If someone yanks the cord of our handheld sprayer, the pull (100 N) must not reach the wiring. Design the piece that presses the cord down inside the grip.

The datum is the tops of two screw bosses, 14 mm apart. The cord, PVC, 6.4 mm across, runs midway between them and square to the line that joins them, with its axis in the datum plane. Under it, 2.6 mm below the datum, is the edge of a 1.6 mm rib. The bosses take tapping screws 2.9 x 16, and their holes are only about 10 mm deep. The grip leaves 25 mm along the line of the screws.

The cord should be squeezed by roughly a fifth: enough to grip, not enough to cut its insulation. It is a double-insulated tool, so the piece must not conduct. 100,000 a year.

A bridge over the cord, screwed down on both bosses, does it. I mould it in PA6, which insulates and is tough enough for the screws' pull. It is 21 mm long, 7 mm wide and 5 mm thick.

A groove of the cord's own radius, 3.2 mm, crosses its underside. The groove's top lies 2.6 mm above the datum, and the rib 2.6 mm below, so the cord is held in 5.2 mm: a squeeze of 19%. The bridge's ends land on the bosses, so a heavy hand on the screwdriver cannot crush the cord further.

With its head on a 5 mm plate, a 16 mm screw would reach 11 mm into a 10 mm hole and bottom before it clamped. Collars round the two holes raise the heads to 6.5 mm, and the screws then go in 9.5 mm. The collars add height only where it is needed, which keeps the bridge free of a thick lump.

CAD program (CadQuery, mm):

```python
"""Cord clamp."""

import cadquery as cq

CLAMP_PITCH = 14
CLAMP_T = 5
CLAMP_SEAT = 6.5
CORD_D = 6.4

clamp = cq.Workplane("XY").slot2D(CLAMP_PITCH + 7, 7).extrude(CLAMP_T, taper=1)

# squeezes the cord to 5.2
cord = cq.Workplane("XZ", origin=(0, 0, -0.6)).circle(CORD_D / 2).extrude(4, both=True)
clamp = clamp.cut(cord)

# the collars keep the screws' tips off the bottoms of the bosses' holes
screws = cq.Workplane("XY").pushPoints([(-CLAMP_PITCH / 2, 0), (CLAMP_PITCH / 2, 0)])
collars = screws.eachpoint(lambda loc: cq.Solid.makeCone(3.2, 3.1, CLAMP_SEAT).moved(loc))
holes = screws.eachpoint(lambda loc: cq.Solid.makeCone(1.7, 1.6, CLAMP_SEAT).moved(loc))
clamp = clamp.union(collars).cut(holes)

result = clamp
```
